The robotic mower's body is a tub with a lid, and the joint between them keeps rain off the battery and boards. I need the seal for it.

The tub's flat rim has a groove 3.8 mm wide and 2.3 mm deep. The lid's flat flange closes down onto the rim, pulled by ten screws round the edge. Datum: the middle of the rear axle, x rearward, y sideways. The groove's centre line runs 1.2 mm outside this outline, mirrored about y = 0 (x, y, corner radius): -246, 98, 6; -216, 98, 5; -213, 67, 16; -93, 67, 22; -81, 109, 5; 53, 109, 12.

It sits outdoors from spring to autumn, IP44, and the lid comes off for a new battery, after which the seal should go back in. We need 20,000 a year.

A round cord suits a lid that is pulled down at ten points, because it seals along a narrow line and needs little force between the screws. At 3 mm across in a 2.3 mm groove it is squeezed by 0.7 mm, or 23 percent. Its section of 7.1 mm² fills about four fifths of the groove's 8.7 mm², so the rubber has somewhere to go and the lid can close flat on the rim.

The line turns as tightly as 6.2 mm, about twice the cord's thickness. Straight cord cut to length would spring out of such corners and would need a glued joint. This one is moulded as a closed ring in the groove's own shape, so it lies in place while the lid comes down.

EPDM takes weather and ozone and recovers after long squeezing, which lets the same seal go back after a battery change. The mould parts on the cord's middle plane.

The part in CadQuery (millimetres):

```python
"""Gasket."""

import math
import cadquery as cq

BODY = [(-246, 98, 6), (-216, 98, 5), (-213, 67, 16), (-93, 67, 22), (-81, 109, 5), (53, 109, 12)]  # at the rim
GASKET_D = 3
GASKET_OUT = 1.2


def both(half):
    """The whole outline of a symmetric half."""
    return [*half, *[(x, -y, r) for x, y, r in reversed(half) if y]]


def outline(corners, grow=0.0):
    """The start and end of each corner's arc, for a clockwise outline moved outward by grow."""
    points = [cq.Vector(x, y, 0) for x, y, _ in corners]
    turns = []
    for k, (point, (_, _, r)) in enumerate(zip(points, corners)):
        a = (point - points[k - 1]).normalized()
        b = (points[(k + 1) % len(points)] - point).normalized()
        angle = math.atan2(a.cross(b).z, a.dot(b))
        point = point + cq.Vector(-a.y - b.y, a.x + b.x, 0) * (grow / (1 + a.dot(b)))
        reach = (r - math.copysign(grow, angle)) * math.tan(abs(angle) / 2)
        turns.append((point - a * reach, point + b * reach))
    return turns


turns = outline(both(BODY), GASKET_OUT)
first = turns[0][1]  # the line leaves the first corner along +x

line = cq.Workplane("XY").moveTo(first.x, first.y)
for start, end in turns[1:] + turns[:1]:
    line = line.lineTo(start.x, start.y).tangentArcPoint((end.x, end.y), relative=False)
line = line.close()

result = cq.Workplane("YZ", origin=first.toTuple()).circle(GASKET_D / 2).sweep(line)
```
